Buried in the earthed end of a cast-resin 12 kV post, this part takes the single M20 bolt that holds the post to its frame. Its face lies 6.5 mm below the frame face, at the bottom of a round recess 31 mm across; the bolt reaches 25 to 30 mm past the frame face, is tightened to 130 N m and pulls with 32.5 kN for the life of the post, at up to 95 °C, where the bond to the resin cannot be relied on. The resin outside narrows to 64 mm across and must stay at least 10 mm thick, live metal begins 95 mm from the frame face and needs 45 mm of resin in front of it, and 12,000 are wanted a year.

The pull never stops and the bond may fail, so the shape itself has to hold. I turn a spool from free-cutting brass bar: a 30 mm neck that fits within the recess, a 40 mm collar, a 28 mm waist and a 40 mm head. The two shoulders project 1,190 mm² and bear 27 MPa on the resin, pressing it towards the frame. Even if the whole 32.5 kN passed through the waist, its 302 mm² outside the thread would see 108 MPa.

At 40 mm across it leaves 12 mm of resin at the narrowest place. It is 38 mm long, which leaves 50.5 mm to live metal, and a 12 mm radius on the buried end lowers the field there. The M20 thread runs 27 mm deep in a hole drilled to 31 mm, so the longest bolt, 23.5 mm into the insert, clamps before it bottoms. A diamond knurl 0.3 mm deep on the full diameter takes the tightening torque; it is drawn smooth. Nickel plating finishes it.

The part in FreeCAD (millimetres):

```python
"""Frame insert."""

from math import radians, sqrt, tan

import FreeCAD as App
import Part
from FreeCAD import Vector


class Insert:
    def __init__(self, d, length, dome_r, thread, pitch, thread_depth, drill_d, drill_depth, torque, grooves):
        self.d = d
        self.length = length
        self.dome_r = dome_r
        self.thread = thread
        self.pitch = pitch
        self.thread_depth = thread_depth
        self.drill_d = drill_d
        self.drill_depth = drill_depth
        self.torque = torque
        self.grooves = grooves


FRAME = Insert(d=40, length=38, dome_r=12, thread=20, pitch=2.5, thread_depth=27, drill_d=17.5, drill_depth=31,
               torque=130, grooves=((-3, 7, 30), (13, 21, 28)))
GROOVE_R = 2
LIP_R = 1
DRILL_POINT = 140
MOUTH_CHAMFER = 0.3  # in pitches


def rounded_face(corners):
    """Face on the XZ plane from (x, z, radius) corners; the rounded ones are square."""
    points = [Vector(x, 0, z) for x, z, _ in corners]
    ends = []
    arcs = []
    for i, (_, _, radius) in enumerate(corners):
        p = points[i]
        if radius == 0:
            ends.append((p, p))
            arcs.append(None)
            continue
        back = (points[i - 1] - p).normalize() * radius
        ahead = (points[(i + 1) % len(points)] - p).normalize() * radius
        middle = p + (back + ahead) * (1 - sqrt(0.5))
        ends.append((p + back, p + ahead))
        arcs.append(Part.Arc(p + back, middle, p + ahead).toShape())

    edges = []
    for i, arc in enumerate(arcs):
        edges.append(Part.LineSegment(ends[i - 1][1], ends[i][0]).toShape())
        if arc:
            edges.append(arc)
    return Part.Face(Part.Wire(edges))


def insert_section(size):
    """Half section of an insert's outside; its face lies on z = 0 and its buried end toward +z."""
    r = size.d / 2
    corners = [(0, 0, 0)]
    for start, end, root_d in size.grooves:
        root = root_d / 2
        if start > 0:
            corners += [(r, start, LIP_R), (root, start, GROOVE_R)]
        else:  # open at the insert's face
            corners.append((root, 0, 0))
        corners += [(root, end, GROOVE_R), (r, end, LIP_R)]
    corners += [(r, size.length, size.dome_r), (0, size.length, 0)]
    return rounded_face(corners)


def insert_blank(size):
    return insert_section(size).revolve(Vector(0, 0, 0), Vector(0, 0, 1), 360)


size = FRAME

major, core, mouth = size.thread / 2, size.drill_d / 2, MOUTH_CHAMFER * size.pitch
point = core / tan(radians(DRILL_POINT / 2))
profile = [(0, 0), (major + mouth, 0), (major, mouth), (major, size.thread_depth), (core, size.thread_depth),
           (core, size.drill_depth), (0, size.drill_depth + point), (0, 0)]
hole = Part.Face(Part.makePolygon([Vector(x, 0, z) for x, z in profile]))
hole = hole.revolve(Vector(0, 0, 0), Vector(0, 0, 1), 360)

result = insert_blank(size).cut(hole)
Part.show(result)
```
